Four of these carry a toy shopping trolley indoors, 40,000 a year, each turning on a fixed steel sleeve 8 mm in diameter. Measured along the sleeve from a 30 mm washer on the trolley's side, the flat underside of its head is 16.5 mm out; the head is 17 mm across and 2 mm thick, and children must not be able to catch on it. A soft ring, moulded 85 mm inside, 103 mm outside and 5 mm wide, has to stay on the rim by its own grip and be all that meets the floor, while a child's step puts up to 200 N on the wheel, which must always turn freely.

Beech suits both the look and a plain bearing: 200 N on an 8 x 15.5 mm bore is 1.6 MPa. A disc is routed from board, then turned and drilled, with groove and bore cut in one chucking so that the ring runs true.

The wheel is 100 mm across and 20 mm wide. A recess 18 mm wide and 4.5 mm deep sinks the sleeve's head at least 1.5 mm below the face and leaves a 15.5 mm hub, so there is 1 mm of end play. The 8.5 mm bore allows for varnish and swelling.

The groove has an 88 mm seat, which stretches the ring by 3 mm, and is 4.7 mm wide, so its walls pinch it. Being 6 mm deep, it holds two thirds of the ring's 9 mm section. The outer edges are rounded 5 mm for hands and ankles.

The model, in FreeCAD:

```python
"""Wheel, centred on the origin: the washer's side is at z = -10, the recess opens at z = 10."""

import FreeCAD as App
import Part
from FreeCAD import Vector

WHEEL_D, WHEEL_W, WHEEL_R = 100, 20, 5
WHEEL_BORE = 8.5  # runs on the sleeve nut
RECESS_D, RECESS_DEPTH = 18, 4.5  # for the sleeve nut's head
TYRE_W = 5
TYRE_SEAT_D = 88
TYRE_GROOVE_W = TYRE_W - 0.3  # its walls pinch the tyre

# the tyre's groove
groove_base = Vector(0, 0, -TYRE_GROOVE_W / 2)
groove = Part.makeCylinder(WHEEL_D / 2, TYRE_GROOVE_W, groove_base).cut(
    Part.makeCylinder(TYRE_SEAT_D / 2, TYRE_GROOVE_W, groove_base)
)

wheel_base = Vector(0, 0, -WHEEL_W / 2)
wheel = Part.makeCylinder(WHEEL_D / 2, WHEEL_W, wheel_base)
rims = [e for e in wheel.Edges if isinstance(e.Curve, Part.Circle)]
wheel = wheel.makeFillet(WHEEL_R, rims)

bore = Part.makeCylinder(WHEEL_BORE / 2, WHEEL_W, wheel_base)
recess = Part.makeCylinder(
    RECESS_D / 2, RECESS_DEPTH, Vector(0, 0, WHEEL_W / 2 - RECESS_DEPTH)
)
wheel = wheel.cut(groove).cut(bore).cut(recess).removeSplitter()

result = wheel
Part.show(result)
```
